A servo motor's shaft carries its rotor, the customer's coupling and an encoder hub, at up to 4,500 rpm and 5.7 N m; positions are from the mounting face, rearward positive. The coupling needs 19 h6 from -35 to the face, a 6 x 6 x 22 key centred at -21 and an M5 end thread, and a rubber lip seal runs on 19 mm between -2.5 and 2.5. Next come a bearing of 20 mm bore from 6 to 18, held both ways, two pressed iron sleeves of 22 mm bore from 31 to 73 on a 4 x 4 x 40 key, a bearing of 15 mm bore from 89 to 98 that is pushed forward, and a hub with a 1:10 taper, 8.75 mm wide at 101.5, drawn on by an M3 screw and turned to angle by a 2 mm pin at 102.6. The coupling loads the shaft with 392 N sideways at -17.5, and 30,000 are needed a year.

Every seat has to run true to the others, so the shaft is turned from C45 bar and ground between centres. The seal's track is hardened as well, because a lip wears soft steel.

The diameters fall away from a 25 mm collar between 18 and 31 mm. Its front face stops the 20 mm bearing and its rear face stops the sleeves. In front of that bearing a 1.3 mm groove takes a circlip. The 19 mm end passes through the bearing with 0.5 mm to spare all round, so the seal's track isn't scratched.

Bending is mild: 392 N x 23.5 mm at the 19 mm groove gives 14 MPa before the notch effect.

The sleeve seat is 22.035 mm for a press fit. Behind it a 19 mm neck ends in the rear bearing's shoulder. The taper stops at 113 mm, where the M3 hole is 8.2 mm deep and ends short of the cross hole for the pin.

CAD program (CadQuery, mm):

```python
"""Shaft."""

from math import radians, tan
import cadquery as cq

lead_in = 0.5
front_bearing, front_bearing_at = (20, 42, 12), 6  # 6004
rear_bearing, rear_bearing_at = (15, 32, 9), 89  # 6002
bearing_grip = 0.005  # k5
seal_w = 5
seal_at = -2.5
shaft_clip = (19, 1.3, 1.2)
shaft_clip_margin = 1.5
dowel_d = 2
sheets = 120
sheet_t = 0.35
stack_at, stack_l = 31, sheets * sheet_t
stack_mid = stack_at + stack_l / 2
core_bore = 22
core_fit = 0.035
core_key_w = 4
core_key_l = 40
core_key_depth = 2.5
shaft_d, shaft_out = 19, 35
end_thread, end_thread_l, end_hole_l, centre_lip = 5, 10, 14, 0.2
key_w, key_l, key_depth, key_at = 6, 22, 3.5, -21
key_grip = 0.03  # P9
collar_d, neck_d, stub_thread_l, stub_hole_l = 25, 19, 6.5, 8.2
stub_d, stub_taper, stub_at = 9, 1 / 10, rear_bearing_at + rear_bearing[2] + 1
hub_at = 101.5
hub_depth = 12
hub_draw = 0.5
hub_pin_at = 102.6
stub_end = hub_at + hub_depth - hub_draw


def lean(height, angle):
    return height * tan(radians(angle))


def section(*points):
    """Half section of a round piece, from (radius, z) points."""
    return cq.Workplane("XZ").polyline(points).close()


def stub_r(z):
    """The taper that centres the encoder's hub."""
    return (stub_d - stub_taper * (z - stub_at)) / 2


def shaft_profile():
    """(radius, z) from the output end to the encoder's end; each seat begins with a lead-in. The seal's track lies 0.5 under the bearing's seat."""
    front_r, rear_r, core_r = (front_bearing[0] + bearing_grip) / 2, (rear_bearing[0] + bearing_grip) / 2, (core_bore + core_fit) / 2
    groove_at, collar_at, core_end = front_bearing_at - shaft_clip[1], front_bearing_at + front_bearing[2], stack_at + stack_l
    return [(shaft_d / 2 - lead_in, -shaft_out), (shaft_d / 2, lead_in - shaft_out), (shaft_d / 2, seal_at + seal_w), (front_r, groove_at - shaft_clip_margin),
            (front_r, groove_at), (shaft_clip[0] / 2, groove_at), (shaft_clip[0] / 2, front_bearing_at), (front_r, front_bearing_at),
            (front_r, collar_at), (collar_d / 2, collar_at), (collar_d / 2, stack_at), (core_r, stack_at), (core_r, core_end),
            (neck_d / 2, core_end + 3), (neck_d / 2, rear_bearing_at), (rear_r, rear_bearing_at), (rear_r, stub_at - lead_in),
            (rear_r - lead_in, stub_at), (stub_d / 2, stub_at), (stub_r(stub_end - lead_in), stub_end - lead_in), (stub_r(stub_end) - lead_in, stub_end)]


def tapped_hole(d, pitch, thread_l, hole_l, mouth, way):
    """Half section of a blind tapped hole, with a 60 degree centre at its mouth and the drill's point at its end."""
    core_r = (d - pitch) / 2
    steps = [(0, 0), (d / 2 + centre_lip, 0), (d / 2, lean(centre_lip, 60)), (d / 2, thread_l), (core_r, thread_l), (core_r, hole_l), (0, hole_l + lean(core_r, 20))]
    return section(*[(r, mouth + way * depth) for r, depth in steps])


keyways = [(key_w - key_grip, key_l, shaft_d / 2 - key_depth, key_at), (core_key_w - key_grip, core_key_l, core_bore / 2 - core_key_depth, stack_mid)]

shaft = (
    section((0, -shaft_out), *shaft_profile(), (0, stub_end))
    .revolve(360, (0, 0, 0), (0, 1, 0))
    .cut(tapped_hole(end_thread, 0.8, end_thread_l, end_hole_l, -shaft_out, 1).revolve(360, (0, 0, 0), (0, 1, 0)))
    .cut(tapped_hole(3, 0.5, stub_thread_l, stub_hole_l, stub_end, -1).revolve(360, (0, 0, 0), (0, 1, 0)))
)
for width, length, floor, middle in keyways:
    shaft = shaft.cut(cq.Workplane("YZ", origin=(floor, 0, middle)).slot2D(length, width, 90).extrude(width))
shaft = shaft.cut(cq.Workplane("YZ", origin=(0, 0, hub_pin_at)).circle(dowel_d / 2).extrude(stub_d / 2, both=True))

result = shaft
```
